Three connections on a robot's peroxide mist unit need a short rigid tail for a silicone hose of 5 mm bore: liquid feed and vent into the mist box, through 6.1 mm holes in its 4 mm lid of 316 stainless steel, and the tank's vent, through a 5.8 mm hole in a silicone bung 16 mm thick. Each hose wants 24 mm of tail above its seat and the feed brings 450 ml/min; one part for all three places is preferred, 900 a year.

One part can serve all three if it suits both a weld and a rubber bung. Tube of 6 mm outside does: it drops into the lid's 6.1 mm hole for TIG welding, is gripped by the bung's 5.8 mm hole, and holds a 5 mm hose by stretching it.

The material is 316, the same as the lid, so the weld resists peroxide as the sheet does. The pipe is passivated, in the lid's case after welding. A wall of 1 mm leaves a 4 mm bore, where the feed moves at 0.6 m/s.

The bung sets the length. Its 16 mm and the hose's 24 mm make 40, and at 50 mm the end stands 10 mm clear below the rubber. In the lid the same piece has 25 mm above and 21 mm below, so the feed falls free of the lid's underside.

The part in build123d (millimetres):

```python
"""Inlet pipe."""

from build123d import *

PORTS = {"return": (-14, 0, 12), "drain": (0, 14, 6), "feed": (14, 0, 6), "probe": (0, -14, 12), "vent": (2, 2, 6)}  # in the bung: x, y, diameter


def outline(*corners):
    """A polygon from corners (u, v) or (u, v, radius)."""
    with BuildSketch(mode=Mode.PRIVATE) as shape:
        Polygon(*(c[:2] for c in corners), align=None)
        for c in corners:
            if c[2:] and c[2] > 0:
                fillet(shape.vertices().sort_by_distance((*c[:2], 0))[0], c[2])
    face = shape.sketch.face()
    return face if face.normal_at().Z > 0 else -face


def turned(*profile):
    """A body of revolution about z from points (r, z) or (r, z, radius)."""
    with BuildPart(mode=Mode.PRIVATE) as p:
        with BuildSketch(Plane.XZ):
            add(outline(*profile))
        revolve(axis=Axis.Z)
    return p.part


def sleeve(outer, bore, z0, z1):
    return turned((bore / 2, z0), (outer / 2, z0), (outer / 2, z1), (bore / 2, z1))


INLET_L = 50
d = PORTS["feed"][2]
length = INLET_L
wall = 1

result = sleeve(d, d - 2 * wall, 0, length)
```
